Actuators, gas struts and lid hinges on a sweeper are all pinned between pairs of these lugs, which stand with 19 mm between their inner faces. Seven pairs stand on flat steel, and the two for the lid hinges stand across a 30 mm square tube, whose rounded corners leave a flat 22 mm wide. An 8 mm pin passes through each pair. The most demanding neighbour is a slotted actuator rod, 18 mm thick, whose tip can come 25 mm below the pin's centre and must not touch the base. A pair takes up to 600 N in any direction in the plane of the lugs, outdoors. At nine pairs a machine, that makes 5,400 lugs a year.

One shape serves all nine places, so the worst neighbour sets its height. The rod's tip drops 25 mm below the pin, and the hole therefore stands 26 mm above the foot.

Strength is no concern. Each lug takes 300 N, which at 26 mm bends the 32 mm wide foot by 300 × 26 / 683 = 11 MPa. On the hinge tube the foot overhangs by 1 mm at each end and only 22 mm of it bears, which makes 300 × 26 / 323 = 24 MPa, still little for S235. The pin presses on the hole with 300 / (8 × 4) = 9 MPa. The 4 mm plate and wide foot give a sound weld. It must run along the outer faces only: the rod has 0.5 mm of room on each side and 1 mm under its tip, so a bead between the lugs would foul it.

The 8.2 mm hole lets the pin slide in by hand. Above it the lug narrows to a rounded head, with about 8 mm of steel over the hole.

It is laser cut from S235 and tumbled, because paint thins out on sharp edges. The outline is symmetrical, so a lug can't be welded on the wrong way round.

The part in CadQuery (millimetres):

```python
"""Lug."""

import cadquery as cq

PLATE = 4
LUG_H = 26
PIN_D = 8

lug = (
    cq.Workplane("YZ")
    .workplane(offset=-PLATE / 2)
    .polyline([(-16, -LUG_H), (16, -LUG_H), (11, 12), (-11, 12)])
    .close()
    .extrude(PLATE)
    .edges("|X")
    .edges(">Z")
    .fillet(10)
    .faces(">X")
    .workplane(origin=(0, 0, 0))
    .hole(PIN_D + 0.2)
)

result = lug
```
